- Closes a hand hole in the side of a robot's cast turret, through which fitters reach the cables.
- Datum: centre of the hole, on the flat outer face of the casting.
- The hole is 240 mm long and 100 high, with 20 mm corners.
- Six M6 threads, 12 mm deep, lie at 0 and ±146 mm along the hole and 69 mm above and below its middle.
- The face stands upright and swings with the robot at up to 130° a second. No working load.
- Keeps hands and most dust out; the cables behind it have their own seals.
- Taken off and refitted by hand, so its edges must not cut.
- Quantity: 400 a year.

Nothing loads this cover, so it can be a flat sheet. I laser-cut it from S235, 3 mm thick, stiff enough to lie flat between screws 146 mm apart.

At 316 × 162 mm it overlaps the hole by 38 mm at the ends and 31 mm above and below, and leaves 12 mm from each screw's centre to the edge. The six holes are 6.6 mm, which allows for the position of threads in a casting.

The corners have a 6 mm radius. The outer edges are brushed to 0.3 mm on both sides, because a fitter holds the sheet by them. The cover is symmetrical and fits either way round.

CAD program (CadQuery, mm):

```python
"""Turret cover."""

import cadquery as cq


class Thread:
    def __init__(self, pitch, drill, clear, head, sunk, key):
        self.pitch, self.drill, self.clear = pitch, drill, clear
        self.head, self.sunk, self.key = head, sunk, key


EDGE_BRUSHED = 0.3
METRIC = {3: Thread(0.5, 2.5, 3.4, 5.5, 6.5, 2.5), 4: Thread(0.7, 3.3, 4.5, 7, 8, 3), 5: Thread(0.8, 4.2, 5.5, 8.5, 10, 4),
          6: Thread(1, 5, 6.6, 10, 11, 5), 8: Thread(1.25, 6.8, 9, 13, 14, 6), 10: Thread(1.5, 8.5, 11, 16, 18, 8),
          12: Thread(1.75, 10.2, 13.5, 18, 20, 10), 16: Thread(2, 14, 17.5, 24, 26, 14), 20: Thread(2.5, 17.5, 22, 30, 33, 17),
          24: Thread(3, 21, 26, 36, 40, 19)}
COVER = (316, 162)
COVER_T = 3
COVER_SCREWS = [(i * 146, j * 69) for i in (-1, 0, 1) for j in (-1, 1)]


def cut_edges(sheet):
    """Where the cut meets both sides of a flat sheet. Round holes stay square, for their screws."""
    sides = sheet.faces("<Z or >Z").vals()
    return [edge for face in sides for edge in face.outerWire().Edges()]


broken = True

cover = (
    cq.Workplane("XY")
    .box(*COVER, COVER_T, centered=(True, True, False))
    .edges("|Z")
    .fillet(6)
    .faces(">Z")
    .workplane(origin=(0, 0, COVER_T))
    .pushPoints(COVER_SCREWS)
    .hole(METRIC[6].clear)
)
if broken:
    cover = cover.newObject(cut_edges(cover)).chamfer(EDGE_BRUSHED)

result = cover
```
